This is the link between shoulder and elbow of a robot arm, 60 a year. At each end it takes a fitting with a spigot 79.8 mm across and 20 mm long, to be bonded. The fittings' shoulders stand 236.3 mm apart. Each spigot has a 4.02 mm hole, 10 mm from its shoulder, for a 4 × 8 mm dowel that sets the fitting's angle. The shoulder and elbow axes must come out parallel.

The drives can load the link with 150 Nm, in bending or in twist. It should be light and stiff, since its bending moves the tool. Four wires pass inside. It stays visible and is wiped with disinfectant. Keep within 100 mm outside diameter.

Bending and twist both favour a round tube as wide as is practical. I take drawn aluminium 6061, 86 mm outside with a 3 mm wall, saw it over length, face both ends square in the lathe to 236.3 mm and anodise it against the disinfectant. A saw cut alone, 0.2 mm out of square across the 86 mm, would tilt a fitting by 0.13°. The 80 mm bore leaves 0.1 mm all round the spigots for adhesive. A drawn bore can come a few tenths small; where it does, the ends are bored to 80 mm, 21 mm deep, while the tube is in the lathe.

The section modulus is 15,700 mm³, so 150 Nm gives 10 MPa; even three times that beside a pin hole is little. Stiffness matters more: 150 Nm bends the tube's ends 0.04° against each other.

The two dowel holes are reamed in one line along the tube, 10 mm from each end. That line keeps the two axes from twisting against each other, and the square ends keep them from tilting; together they set the axes parallel. The dowels also secure the bond. The holes are 3.98 mm, so the dowels press into the tube and slide into the fittings. Half-millimetre chamfers help the spigots in.

The model, in CadQuery:

```python
"""Upper arm tube."""

import cadquery as cq

UPPER_ARM = 425
LARGE_BRANCH = 68.35
PRESS = 0.02
UPPER_TUBE = (86, 3)
TUBE_LAP = 20
TUBE_FLARE = 26
TUBE_PIN = (4, 8)
UPPER_TUBE_LENGTH = UPPER_ARM - 2 * LARGE_BRANCH - 2 * TUBE_FLARE

size = UPPER_TUBE
length = UPPER_TUBE_LENGTH
outer, inner = size[0] / 2, size[0] / 2 - size[1]

tube = (
    cq.Workplane("XY")
    .circle(outer)
    .circle(inner)
    .extrude(length)
    .faces("<Z or >Z")
    .edges()
    .chamfer(0.5)
)

# The pins that clock and secure the bonded laps
pin_holes = (
    cq.Workplane("YZ", origin=(outer - TUBE_PIN[1] - 1, 0, 0))
    .pushPoints([(0, TUBE_LAP / 2), (0, length - TUBE_LAP / 2)])
    .circle((TUBE_PIN[0] - PRESS) / 2)
    .extrude(TUBE_PIN[1] + 2)
)

result = tube.cut(pin_holes)
```
